An SDS-plus chuck locks its bit with one 7 mm steel ball in a slot of the spindle. A ring round the spindle holds the ball down. Design that ring. Distances run back from the locked ball's centre.

- Spindle: 20.5 mm outside. The locked ball's top is level with it; the freed ball's top stands 12 mm from the axis.
- The ring is carried by a nylon sleeve, 32 mm outside at this place, and must never work loose in it. The sleeve pulls it back by up to 5.5 mm, and this must free the ball.
- An entering bit pushes the ball back by 6 mm. There it must be able to rise behind the resting ring.
- A sprung plate, 27 mm across, presses on the ring's rear face with 16 to 26 N.
- The ball presses outward on a small spot whenever the bit recoils or is pulled.
- Quantity: 30,000 a year.

A ball pressing on one spot would dent soft steel, so the ring is turned from 16MnCr5 tube and case hardened. Its outside, 28.1 mm, is knurled to bite into the nylon and leaves the sleeve almost 2 mm of wall. The bore of 20.7 mm runs on the spindle with 0.1 mm a side.

The length follows from the ball's two ways out. The ring lies from 1.5 mm ahead of the ball's centre to 2.5 mm behind it, so it covers the locked ball. When a bit pushes the ball back by 6 mm, the risen ball needs the ring to end before about 3 mm, which leaves 0.5 mm to spare. That makes 4 mm.

The front edge of the bore has a 0.8 mm chamfer. With it the ball can rise after about 3.8 mm of pull; a sharp edge would need about 4.5 mm of the 5.5 mm available.

The part in CadQuery (millimetres):

```python
"""Ball guide. z runs back from its front face, 1.5 mm ahead of the locked ball's centre. The knurl is not drawn."""

import cadquery as cq

GUIDE_D = 28.1
GUIDE_BORE = 20.7
GUIDE_L = 4
GUIDE_LEAD = 0.8

guide = (
    cq.Workplane("XY")
    .circle(GUIDE_D / 2)
    .circle(GUIDE_BORE / 2)
    .extrude(GUIDE_L)
    .faces("<Z")
    .edges(cq.selectors.RadiusNthSelector(0))
    .chamfer(GUIDE_LEAD)  # lets the ball rise
)

result = guide
```
